Inside a nitriding furnace, gas must be drawn up through the work and thrown outward under the lid, all round. Design the wheel that does it. Heights are from the shoulder of its hanging shaft.

- Shaft below the shoulder: 31.98 mm across for 46 mm, then an M20 thread. A key 10 mm wide and 36 mm long, with round ends, stands 3 mm proud. A washer 60 mm across and a nut go on from below.
- The lid's floor is 18 mm above the datum.
- A baffle plate lies 95 mm below, with a 260 mm hole through which the gas arrives. Its posts leave a radius of 330 mm free.
- Speed: 1,430 rpm. Peak torque: 32 N m.
- Gas: ammonia, hydrogen and nitrogen, at 580 °C in use and 650 °C at most, for 30 to 70 hours a batch.
- The wheel must come off downward.
- 40 are made yearly; simple patterns are affordable, moulds are not.

Heat and ammonia settle the material: 310, which keeps its strength at 650 °C and nitrides only slowly. Its skin still grows hard and brittle with the hours, so the wheel is checked for cracks whenever the baffle is off. The wheel is sand-cast in one piece, so no welds run hot. Disc, hub and blades all lie on one side, so a simple pattern can draw straight out of the sand. Upright sides on blades and hub would tear the sand over a depth of up to 79 mm, so they taper. The blades' sides and outer ends take 1°: a blade 6 mm thick at its lower edge grows to 8.8 mm at the disc. The hub takes 2°, as the sand between the blades is only about 17 mm wide there. The taper adds about 1 kg to the wheel.

A 400 mm disc, 6 mm thick, carries eight straight radial blades. They reach 85 mm down from a radius of 130 mm outward, which leaves 10 mm above the baffle. Inside that radius their lower edges slope up to the hub, to keep the gas's way in open. Fillets of 2.5 mm ease the blade roots.

The rim runs at π × 0.4 × 1,430 / 60 = 30 m/s. A free ring at that speed sees 7,900 × 30² = 7 MPa. The blades' pull adds to this, so the wheel's life at 650 °C is to be tested.

The hub is 64 mm across at its lower end and 67 mm at the disc. It is 50 mm long, 4 mm longer than its seat, so the washer clamps it to the shoulder. At 32 N m the key carries 2 kN, or 2,000 / (3 × 26) = 26 MPa. Bore, keyway and both ends of the hub are machined, and the wheel is balanced.

The part in FreeCAD (millimetres):

```python
"""Impeller."""

import FreeCAD as App
import Part
from FreeCAD import Vector
import math

BAFFLE_EYE_R = 130
IMPELLER_D = 400
IMPELLER_H = 85
IMPELLER_T = 6
BLADES = 8
HUB_D = 64
HUB_L = 50
HUB_BORE = 32
BLADE_FILLET = 2.5
BLADE_TAPER, HUB_TAPER = (math.tan(math.radians(angle)) for angle in (1, 2))  # a side, to draw the pattern from the sand
FAN_KEY = (10, 8, 36, 5)  # DIN 6885: width, height, length, depth in the shaft


def boss(d, z0, z1):
    return Part.makeCylinder(d / 2, z1 - z0, Vector(0, 0, z0))


def keyway(key, shaft_d, zs):
    depth = shaft_d / 2 + key[1] - key[3] + 0.3
    return Part.makeBox(depth, key[0], zs[1] - zs[0], Vector(0, -key[0] / 2, zs[0]))


def web(thickness, *points):
    """An upright plate in the plane y = 0, from (x, z) points."""
    corners = [Vector(x, -thickness / 2, z) for x, z in points]
    face = Part.Face(Part.makePolygon(corners + corners[:1]))
    return face.extrude(Vector(0, thickness, 0))


# the blade's outline, with its outer end tapered too
tip = IMPELLER_D / 2 - 1
blade = web(2 * IMPELLER_T, (HUB_D / 2 - 2, 0), (HUB_D / 2 - 2, -HUB_L / 2), (BAFFLE_EYE_R, -IMPELLER_H), (tip - IMPELLER_H * BLADE_TAPER, -IMPELLER_H), (tip, 0))
# its section, thinnest at the lower edge
thin, thick = IMPELLER_T / 2, IMPELLER_T / 2 + IMPELLER_H * BLADE_TAPER
section = web(IMPELLER_D, (-thin, -IMPELLER_H), (thin, -IMPELLER_H), (thick, 0), (-thick, 0))
blade = blade.common(section.rotated(Vector(0, 0, 0), Vector(0, 0, 1), 90))
blades = [blade.rotated(Vector(0, 0, 0), Vector(0, 0, 1), (i + 0.5) * 360 / BLADES) for i in range(BLADES)]

hub_top_r = HUB_D / 2 + HUB_L * HUB_TAPER
hub = Part.makeCone(HUB_D / 2, hub_top_r, HUB_L, Vector(0, 0, -HUB_L))
part = boss(IMPELLER_D, -IMPELLER_T, 0).fuse(hub).removeSplitter()
part = part.multiFuse(blades).removeSplitter()

# the long edges between blades and disc
roots = [e for e in part.Edges if abs(e.CenterOfMass.z + IMPELLER_T) < 0.1 and HUB_D < e.Length < IMPELLER_D]
# the edges around the hub, where it meets the disc and the blades
heels = [
    e for e in part.Edges
    if all(1 - HUB_L < v.Z < -1 and math.hypot(v.X, v.Y) < hub_top_r for v in e.Vertexes)
]
part = part.makeFillet(BLADE_FILLET, roots + heels)

part = part.cut(boss(HUB_BORE, -HUB_L, 0))
part = part.cut(keyway(FAN_KEY, HUB_BORE, (-HUB_L, 0)))

result = part.removeSplitter()
Part.show(result)
```
